A television-shaped speaker wears a pair of "rabbit ears" on its back, purely as an ornament, and they must look like slender polished metal. Take as datum the centre of a round socket in the flat plastic back: it is 4.5 mm across and 2.5 deep, and a 2 mm thread-forming screw comes out through its floor from inside and reaches 2 mm beyond the back's surface. A blind hole, 3.1 across and 1 deep, lies 9.5 below it, the cabinet's top edge is 10.5 above, and the ornament may rise 40 above the datum and stand 10 off the back; its rods may be 4 mm thick at most, a hand loads either tip with 10 N forward or back, and 100,000 are needed a year.

The tip load settles the material. With 28 mm from tip to foot, a 4 mm ABS rod would see 10 x 28 / 6.28 mm³ = 45 MPa, more than it bears. Die-cast zinc, plated and lacquered, allows thinner rods: 3.5 mm at the root and 2.2 beyond a blended step. There the stress peaks at 10 x 12.7 / 1.045 mm³ = 122 MPa, against a yield of about 220.

Both rods lie in one plane, 27° either side of upright, so a single parting surface follows them. A web under each root fills what would be an undercut above the dome's rim. The 18.7 mm dome is hollowed to a wall of 1.5 mm at the crown and the rim, and 1.0 at the shoulder between them, which saves zinc. A 4.4 mm spigot fits the socket, with a 1.85 mm cored pilot that suits a 2 mm screw in zinc, and a 3 mm peg stops the ornament turning.

The model, in FreeCAD:

```python
"""Aerial. The origin lies on the back's surface at the dome's axis, 4.5 below the socket's centre; y is up, z into the cabinet."""

import math
import FreeCAD as App
import Part
from FreeCAD import Vector

ROOT_R = 0.5
FIT = 0.1
DOME_D = 18.7
DOME_H = 4.6
DOME_RIM = 0.7
ROD_ANGLE, ROD_Z, ROD_STEP, ROD_LENGTH = 27, -2.3, 24.3, 37.5
ROD_ROOT_D, ROD_STEP_D, ROD_TOP_D, BALL_D, SHOULDER_R = 3.5, 3.1, 2.2, 3.6, 0.6
DOME_WALL, SPIGOT_Y, SPIGOT_H, SPIGOT_PILOT_D, AERIAL_SCREW_L = 1.5, 4.5, 2.5, 1.85, 6  # a screw draws the dome's spigot into a cup of the back wall
PEG_Y, PEG_D, PEG_H = -5, 3, 0.9  # keys the aerial upright, in the back's blind hole
BOSS_D = 4.4
POST_FLOOR = 1.5


def tapered_pin(y, d, z, length, taper):
    """A round pin from z, upwards or (length < 0) downwards, narrowing by the taper."""
    height = abs(length)
    end_r = d / 2 - height * math.tan(math.radians(taper))
    return Part.makeCone(d / 2, end_r, height, Vector(0, y, z), Vector(0, 0, math.copysign(1, length)))


def aerial_rod():
    """One rod with its blended step and its ball, along y from the dome's axis."""
    ball_r, top_r, step_r = BALL_D / 2, ROD_TOP_D / 2, ROD_STEP_D / 2
    neck, slant = ROD_LENGTH - math.sqrt(ball_r ** 2 - top_r ** 2), (step_r - top_r) / 2
    tip = Vector(0, ROD_LENGTH + ball_r, 0)
    shaft = Part.makePolygon([
        tip,
        Vector(0, ROD_ROOT_D, 0),
        Vector(ROD_ROOT_D / 2, ROD_ROOT_D, 0),
        Vector(step_r, ROD_STEP - slant, 0),
        Vector(top_r, ROD_STEP + slant, 0),
        Vector(top_r, neck, 0),
    ])
    ball = Part.Arc(Vector(top_r, neck, 0), Vector(ball_r, ROD_LENGTH, 0), tip).toShape()
    profile = Part.Face(Part.Wire(shaft.Edges + [ball]))
    rod = profile.revolve(Vector(0, 0, 0), Vector(0, 1, 0), 360)
    step_edges = [
        e for e in rod.Edges
        if len(e.Vertexes) == 1 and abs(e.CenterOfMass.y - ROD_STEP) < 2 * slant
    ]
    return rod.makeFillet(SHOULDER_R, step_edges)


def dome(radius, height, webs=()):
    """A spherical cap on a short rim, standing behind z = 0, with any webs trimmed to the rim's radius."""
    rise = height - DOME_RIM
    sphere_r = (radius ** 2 + rise ** 2) / (2 * rise)
    cap = Part.makeSphere(sphere_r, Vector(0, 0, sphere_r - height))
    if webs:
        cap = cap.fuse(list(webs))
    return Part.makeCylinder(radius, 2 * height, Vector(0, 0, -2 * height)).common(cap)


hollow = dome(DOME_D / 2 - DOME_WALL, DOME_H - DOME_WALL)
for y, d in ((PEG_Y, PEG_D), (SPIGOT_Y, BOSS_D)):
    hollow = hollow.cut(tapered_pin(y, d, 0, -DOME_H, -1))
# The roots of the peg and the spigot, on the spherical face
roots = [e for e in hollow.Edges if not e.Degenerated and isinstance(e.Curve, Part.BSplineCurve)]
hollow = hollow.makeFillet(ROOT_R, roots)

# A web under each rod's root fills the undercut over the dome's skirt
web_w = ROD_ROOT_D + FIT
web = Part.makeBox(web_w, DOME_D / 2, -ROD_Z, Vector(-web_w / 2, ROD_ROOT_D, ROD_Z))
webs = [web.rotated(Vector(0, 0, 0), Vector(0, 0, 1), side * ROD_ANGLE) for side in (-1, 1)]

aerial = dome(DOME_D / 2, DOME_H, webs)
rod = aerial_rod().translated(Vector(0, 0, ROD_Z))
for side in (-1, 1):
    aerial = aerial.fuse(rod.rotated(Vector(0, 0, 0), Vector(0, 0, 1), side * ROD_ANGLE))
aerial = aerial.cut(hollow)

# Peg, and spigot with its cored pilot hole
for y, d, height in ((PEG_Y, PEG_D, PEG_H), (SPIGOT_Y, BOSS_D, SPIGOT_H)):
    aerial = aerial.fuse(tapered_pin(y, d, 0, height, 1))
pilot = tapered_pin(SPIGOT_Y, SPIGOT_PILOT_D, SPIGOT_H, POST_FLOOR - AERIAL_SCREW_L - 0.5, 1)
aerial = aerial.cut(pilot)

result = aerial
Part.show(result)
```
